- Job: centres a bottle crate along its row as the gripper comes down, and holds it there in motion. One works at each long side.
- Datum: the crate's middle and top plane.
- Crate: the rim's inner end faces stand at ±175 mm. Bottle tops lie 50 mm below the datum.
- It is fixed to the inner side of a 40 mm rail by two M6 threads at ±60 mm, 66 mm up. The rail spans from 46 to 86 mm up.
- At rail height a cross plate stands 173 mm from the middle.
- On one of a crate's two combs, an M8 × 1 sensor sits at 160 mm to one side, either left or right, 13 mm below the datum, and looks at the rim. The other comb has none.
- Crates arrive up to 8 mm off.
- Load: 190 N along the row.
- Washed down; 3,200 a year.

Two fingers on one plate do the work. They enter the crate by 32 mm, which stays 18 mm above the bottles. At full width they measure 348 mm over both, so the crate has 1 mm of play at each end. Toward the tips each finger narrows by 10 mm on its outer side, enough to catch a crate that stands 8 mm off.

At rail height the plate stops 168 mm from the middle, 5 mm short of the cross plate, and widens only below it.

A finger's root is 34 mm wide. With 4 mm sheet, 190 N on a 58 mm lever gives 11,000 / (4 × 34² / 6) = 14 MPa.

Both fingers carry the sensor's thread, so one part serves every place. Stainless sheet needs no coating. The laser cuts the outline with 4 mm corners, and the two threads are tapped afterwards.

CAD program (CadQuery, mm):

```python
"""Centring comb. Two tapered fingers enter the crate at its end walls, and hold it along the row.

The origin lies on the crate's middle, 198 mm above its top plane. Y points up, and the face at Z = 0 lies on the rail.
"""

import cadquery as cq

CLEAR = {3: 3.4, 4: 4.5, 5: 5.5, 6: 6.6, 8: 9, 10: 11, 12: 13.5, 16: 17.5, 20: 22, 24: 30}
GRIP_LENGTH = 1570
GRIP_SPLIT = 22
RAIL = 40
RAIL_TOP = -112
CROSS_THICK = 15
CROSS_XS = (GRIP_SPLIT, GRIP_LENGTH / 2 - CROSS_THICK)
GUIDE_BLOCK = (62, 30, 44)
COMB_SHEET, COMB_SCREWS, COMB_PLAY, COMB_DEPTH = 4, 120, 1, 32
CRATE = (378, 300, 300)
CRATE_XS = (-595, -210, 210, 595)
CRATE_RIM = 14
CRATE_PLAY = 2
PAD_UNDER = RAIL_TOP - RAIL - GUIDE_BLOCK[2]
CRATE_TOP = PAD_UNDER - CRATE_PLAY
SENSOR_AT = (160, CRATE_TOP - 13)

BOTH = (1, -1)
RAIL_MIDDLE = RAIL_TOP - RAIL / 2
COMB_TAP = 8

tip, back, under = CRATE[0] / 2 - CRATE_RIM - COMB_PLAY, CRATE_XS[2] - CROSS_XS[0] - CROSS_THICK - 5, RAIL_TOP - RAIL
half = [
    (tip - 40, under + 2),
    (tip - 28, CRATE_TOP - COMB_DEPTH),
    (tip - 10, CRATE_TOP - COMB_DEPTH),
    (tip, CRATE_TOP - 10),
    (tip, CRATE_TOP + 10),
    (back, under),
    (back, RAIL_TOP - 2),
]
comb = (
    cq.Workplane("XY")
    .polyline(half + [(-x, y) for x, y in reversed(half)])
    .close()
    .extrude(COMB_SHEET)
    .edges("|Z")
    .fillet(4)
)

screw_holes = (
    cq.Workplane("XY")
    .pushPoints([(side * COMB_SCREWS / 2, RAIL_MIDDLE) for side in BOTH])
    .circle(CLEAR[6] / 2)
    .extrude(COMB_SHEET)
)
# Tapped holes, threaded through the sheet
sensor_holes = (
    cq.Workplane("XY")
    .pushPoints([(side * SENSOR_AT[0], SENSOR_AT[1]) for side in BOTH])
    .circle(COMB_TAP / 2)
    .extrude(COMB_SHEET)
)

result = comb.cut(screw_holes).cut(sensor_holes)
```
